Four of these rails stand on the inner side walls of a drinks cooler and carry its adjustable shelves on hooked clips.

Heights are from the rail's middle.
- Wall: flat, with steel strips behind it at 0 and ±469.9 mm for 3.5 mm screws. Round each screw, between the wall and the rail's face, goes a nylon spacer 6 mm long and 13 mm across.
- Shelves: sit between −360 and +320 mm and should move in steps of 30 mm or less. At the tightest place a shelf's side is 9 mm from the wall.
- Clip: 1.5 mm sheet. Its hook, 8.4 mm wide, goes in nose up, swings down and stands up behind the rail's face, to 5 mm above the top of the sheet that lies on the slot's lower edge. A lower tab of the same width enters 24.9 to 26.4 mm below that top and reaches 3.5 mm in.
- Load: 75 N on each of four clips, up to 11 mm out from the rail.
- Wet, cold, wiped with cleaners.
- 16,000 a year.

At 16,000 a year, each almost a metre long, a strip slotted and roll-formed from coil is the natural choice. The material is 430 stainless, 1 mm thick: clips scrape the slots, and a coating there would soon be gone.

The section is a channel, 18 mm wide and 7 mm deep. The depth leaves 6 mm behind the face for the hook to swing in, and 2 mm to the shelf at the tightest place.

Slots are 9 mm wide, for the 8.4 mm hook, and 4.5 mm high, so the clip can enter tilted. Their pitch is 12.7 mm; two pitches make 25.4 mm, which suits the clip's lower tab. Shelves thus move in steps of 12.7 mm, or 25.4 mm near the middle, where a screw hole replaces a slot.

A loaded clip pulls at its hook with only 75 × 11 / 25 = 33 N. Three 4 mm holes match the strips, and the 962 mm length leaves 11 mm beyond the outer ones.

The part in CadQuery (millimetres):

```python
"""Upright, lying along X: x is the height from its middle, and z runs out from the wall."""

import cadquery as cq

FREE = 4
UPRIGHT_L, UPRIGHT_W, UPRIGHT_D, UPRIGHT_T, UPRIGHT_Z = 962, 18, 7, 1, 961
SLOT, SLOT_PITCH, SLOT_ROWS = (9, 4.5), 12.7, 37
SCREW_ROWS = [UPRIGHT_Z + k * SLOT_ROWS * SLOT_PITCH for k in (-1, 0, 1)]


def bent(width, depth, radius):
    """Bar along the upright, with its two top edges rounded."""
    return (
        cq.Workplane("XY")
        .box(UPRIGHT_L, width, depth, centered=(True, True, False))
        .edges("|X and >Z")
        .fillet(radius)
    )


SLOT_XS = [k * SLOT_PITCH for k in range(1 - SLOT_ROWS, SLOT_ROWS) if k]

upright = (
    bent(UPRIGHT_W, UPRIGHT_D, 2 * UPRIGHT_T)
    .cut(bent(UPRIGHT_W - 2 * UPRIGHT_T, UPRIGHT_D - UPRIGHT_T, UPRIGHT_T))
    .faces(">Z")
    .workplane(origin=(0, 0, UPRIGHT_D))
    .pushPoints([(row - UPRIGHT_Z, 0) for row in SCREW_ROWS])
    .hole(FREE)
    .faces(">Z")
    .workplane(origin=(0, 0, UPRIGHT_D))
    .pushPoints([(x, 0) for x in SLOT_XS])
    .rect(SLOT[1], SLOT[0])
    .cutThruAll()
)

result = upright
```
